Two of these, one above the other, let the load receiver of an analytical balance move only up and down, by at most 0.15 mm, with as little spring force as possible. Measured from the edge of the fixed frame, the receiver's edge is at 84 mm, clamp screws of 3 mm stand at -6 and 90 mm, 12 mm either side of centre, and stiffening plates cover 4 to 80 mm, with 2 mm rivets at 8 and 76 mm on the same two lines; a 12 mm bush flange sits on the centre line at 92 mm. Pushes on the pan's rim send up to 14.3 N along or across the part, the upper one's two frame seats are trimmed in height separately, and a magnet pot ends 5.5 mm below it; 6,000 are needed a year.

A strip that bends has no friction and no play, so the guide is a single leaf with 4 mm left free at each end. Stiffness rises with the cube of thickness: at 0.2 mm it would push back eight times as hard as at the chosen 0.1 mm. The thin leaf still carries its load. Each 10 mm leg buckles only at about π² × 110,000 × 0.00083 / 4² = 56 N, against 14.3 × 42 / 24 = 25 N.

A notch 14 mm wide at each end divides the leaf into those legs. At the frame, each leg can then follow its own seat when the height is trimmed. At the receiver, the notch clears the 12 mm bush flange by 1 mm on each side. The middle stays in one piece, which keeps all four bending zones in line.

Phosphor bronze is springy, and the magnet below does not attract it. The leaf is stamped flat from strip, with its screw and rivet holes.

The part in CadQuery (millimetres):

```python
"""Guide leaf. The fixed frame's edge, the brief's zero, is at y = -46 here; y runs toward the receiver."""

import cadquery as cq

LEAF_T = 0.1
GUIDE_X = 12
FLEX = 4
COLUMN_Y = (-58, -46)
RECEIVER_Y = (38, 54)
GUIDE_Y = (COLUMN_Y[1] - 6, RECEIVER_Y[0] + 6)
GUIDE_RIVETS = [(x, y) for x in (-GUIDE_X, GUIDE_X) for y in (COLUMN_Y[1] + FLEX + 4, RECEIVER_Y[0] - FLEX - 4)]
SIDES = (-1, 1)


def both_sides(corners):
    """The corners of the right half, and their mirror images."""
    return corners + [(-x, y) for x, y in reversed(corners)]


LEAF_LEG, PLATE_Y = 5, (COLUMN_Y[1] + FLEX, RECEIVER_Y[0] - FLEX)
GUIDE_LEAF = both_sides([(GUIDE_X - LEAF_LEG, PLATE_Y[0]), (GUIDE_X - LEAF_LEG, GUIDE_Y[0] - 6), (GUIDE_X + LEAF_LEG, GUIDE_Y[0] - 6),
                         (GUIDE_X + LEAF_LEG, GUIDE_Y[1] + 6), (GUIDE_X - LEAF_LEG, GUIDE_Y[1] + 6), (GUIDE_X - LEAF_LEG, PLATE_Y[1])])

result = (
    cq.Workplane("XY")
    .polyline(GUIDE_LEAF).close()
    .extrude(LEAF_T)
    .edges("|Z").fillet(1)
    .pushPoints([(s * GUIDE_X, y) for s in SIDES for y in GUIDE_Y])
    .circle(3.2 / 2)
    .cutBlind(LEAF_T)
    .pushPoints(GUIDE_RIVETS)
    .circle(2.1 / 2)
    .cutBlind(LEAF_T)
)
```
